The turret of a demolition robot turns close above a fixed deck. A skirt must close the left side between the turret's floor and its removable upper cover.

Datum: slew axis and floor top; x ahead, y left, z up.
- Floor: a disc of radius 250.5 mm, 20 mm thick.
- Fixed deck at z = −24.
- The upper cover begins 0.5 mm above a seam through (x, z) = (320, 87), (152, 101), (88, 46) and (−320, 98). Its outside has a radius of 297 mm up to z = 83, then tapers to 259 mm, centred at x = −49, at z = 368.
- The cover's flank is flat: y = 282 at z = 18, leaning in to 267 at z = 368.
- The arm needs the room inside y = 68 ahead of x = 235, widening to y = 88 behind x = 190.
- Nothing may turn outside a 298 mm radius.
- Rubble strikes it. 150 a year.

The skirt must grow from the floor's 250.5 mm radius to the cover's 297 mm within less than 90 mm of height, while curving round the turret. Folded sheet would show facets and need welded joints, so I draw it from 2 mm DC01, which takes that double curve, and trim it afterwards.

At its lower edge the inside radius is 250.6 mm, and 250.8 mm once the edge is broken, so it slips over the floor's rim with 0.3 mm to spare and is welded there. This edge lies at z = −16, 8 mm above the deck.

From there the wall bulges out through a radius of 283 mm at z = 18 to 297 mm at z = 68, with a flat that meets the cover's flank, and stays inside the 298 mm limit. The top is trimmed 0.5 mm below the seam, which leaves a gap of 1 mm to the removable cover. The trimmed rim has its edges broken by 0.3 mm, since hands meet it in service.

CAD program (build123d, mm):

```python
"""Turret skirt left; the floor's top, the brief's datum, lies at z = 422 here."""

import math
from collections import defaultdict
from functools import cache
from build123d import *

EDGE_BREAK = 0.3  # on the cut edges of the large plates that a hand meets; they are too long to tumble, and are brushed
SHELL_T, SHELL_EDGE, DRUM_R, DRUM_KNUCKLE = 2, 12, 297, 505
DRUM_SKIRT = ((254, 406), (283, 440), (DRUM_R, 490))
DRUM_TOP = (790, 259, -49)  # height, radius and offset of the upper section
DRUM_ROOF, DRUM_CROWN, DRUM_FLAT = ((310, 648), (0, 738), (-318, 772)), 0.11, ((282, 440), (267, 790))
SEAM = ((320, 509), (152, 523), (88, 468), (-320, 520))
SLOT = ((320, 68), (235, 68), (190, 88), (-320, 88))


def outline(*circles):
    """A face whose edge runs round circles (x, y, r) on their common tangents: left round r > 0, right round r < 0."""
    runs = []
    for (x0, y0, r0), (x1, y1, r1) in zip(circles, circles[1:] + circles[:1]):
        turn = math.atan2(y1 - y0, x1 - x0) - math.asin((r1 - r0) / math.hypot(x1 - x0, y1 - y0))
        out = Vector(math.sin(turn), -math.cos(turn))
        runs.append((Vector(x0, y0) + out * r0, Vector(x1, y1) + out * r1))
    edges = []
    for (a, b), (c, _) in zip(runs, runs[1:] + runs[:1]):
        edges.append(Edge.make_line(a, b))
        if (c - b).length > 1e-6:
            edges.append(Edge.make_tangent_arc(b, b - a, c))
    face = Face(Wire(edges))
    return face if face.normal_at().Z > 0 else -face


def corner(before, at, after, r):
    """The circle that rounds a corner with radius r."""
    u, v = (Vector(*at[:2]) - Vector(*before[:2])).normalized(), (Vector(*after[:2]) - Vector(*at[:2])).normalized()
    centre = Vector(*at[:2]) + (v - u).normalized() * (r / math.cos(math.radians(u.get_angle(v)) / 2))
    return centre.X, centre.Y, math.copysign(r, u.cross(v).Z)


def rounded(*points, r=0):
    """A polygon through (x, y) or (x, y, radius)."""
    return outline(*(corner(points[k - 1], p, points[(k + 1) % len(points)], p[2] if len(p) > 2 else r) for k, p in enumerate(points)))


def cut_edges(part):
    """The edges on both sides of a flat or bent plate, without those of its round holes."""
    beside, skins, left = defaultdict(list), [], set(part.faces())
    for face in part.faces():
        for edge in face.edges():
            beside[edge].append(face)
    while left:
        skins.append(skin := [left.pop()])
        for face in skin:
            smooth = {other for e in face.edges() for other in beside[e] if other in left and other.normal_at(e @ 0.5).dot(face.normal_at(e @ 0.5)) > 0.82}
            skin += smooth
            left -= smooth
    sides = [face for skin in sorted(skins, key=lambda skin: sum(f.area for f in skin))[-2:] for face in skin]
    return [edge for edge, faces in beside.items() if not edge.is_closed and sum(face in sides for face in faces) == 1]


def rim_breaks(shell):
    """The edge break along the trimmed rim of a drawn shell, as a wedge for each stretch between its creases."""
    wedges = []
    for edge in (e for e in cut_edges(shell) if e.length > 5):
        faces, steps, sections = [f for f in shell.faces() if edge in f.edges()], 8 + int(edge.length / 20), []
        for k in range(steps + 1):
            at = edge.position_at(0.5 + (edge.length - 1) * k / steps, PositionMode.LENGTH)
            first, second = (face.normal_at(at) for face in faces)
            out, across = (first + second).normalized(), (first - second).normalized()
            root = at - out * (EDGE_BREAK * first.dot(across))
            sections.append(Wire.make_polygon([root + across * 0.7, root - across * 0.7, root + out]))
        wedges.append(Solid.make_loft(sections))
    return wedges


@cache
def drum(inset):
    """The left half of the turret's outside, or with inset the room in it."""
    top_z, top_r, top_x = DRUM_TOP
    (y0, z0), (y1, z1) = DRUM_FLAT
    with BuildPart() as form:
        for z, r, x in ((DRUM_KNUCKLE, DRUM_R, 0), (top_z, top_r, top_x)):
            with BuildSketch(Plane.XY.offset(z)):
                with Locations((x, 0)):
                    Circle(r - inset)
        loft(ruled=True)
        with BuildSketch(Plane.XZ.offset(20)):
            with BuildLine():
                roof = ThreePointArc(*((x, z - inset) for x, z in DRUM_ROOF))
                Polyline(roof @ 1, ((roof @ 1).X, 300), ((roof @ 0).X, 300), roof @ 0)
            make_face()
        extrude(amount=340, dir=(0, 1, -DRUM_CROWN), mode=Mode.INTERSECT)
        fillet([e for e in form.edges() if e.bounding_box().min.Z > 620 and e.bounding_box().size.Y > 100], SHELL_EDGE - inset)
        with BuildSketch(Plane.XZ):
            with BuildLine():
                (r0, low), (r1, mid), (r2, high) = DRUM_SKIRT
                bulge = ThreePointArc((r0 - 1.7 * inset, low), (r1 - 1.2 * inset, mid), (r2 - inset, high))
                Polyline(bulge @ 1, (DRUM_R - inset, DRUM_KNUCKLE), (0, DRUM_KNUCKLE), (0, low), bulge @ 0)
            make_face()
        revolve(axis=Axis.Z)
        extrude(Plane.YZ * rounded((20, 300), (y0 - inset, 300), (y0 - inset, z0), (y1 - inset, z1), (20, z1)), 400, both=True, mode=Mode.INTERSECT)
    return form.part


def turret_shell(upper):
    """The shell above or below the seam, cut back to the arm's slot."""
    seam = [(x, z + (0.5 if upper else -0.5)) for x, z in SEAM]
    edge = 800 if upper else 300
    with BuildPart() as shell:
        add(drum(0))
        add(drum(SHELL_T), mode=Mode.SUBTRACT)
        extrude(Plane.XZ * rounded(*seam, (SEAM[-1][0], edge), (SEAM[0][0], edge)), 320, both=True, mode=Mode.INTERSECT)
        extrude(rounded(*SLOT, (SLOT[-1][0], 320), (SLOT[0][0], 320)), 800, mode=Mode.INTERSECT)
    return shell.part


@cache
def make_turret_skirt_left(brushed=True):
    with BuildPart() as skirt:
        add(turret_shell(False))
        if brushed:
            add(rim_breaks(skirt), mode=Mode.SUBTRACT)
    return skirt.part


result = make_turret_skirt_left()
```
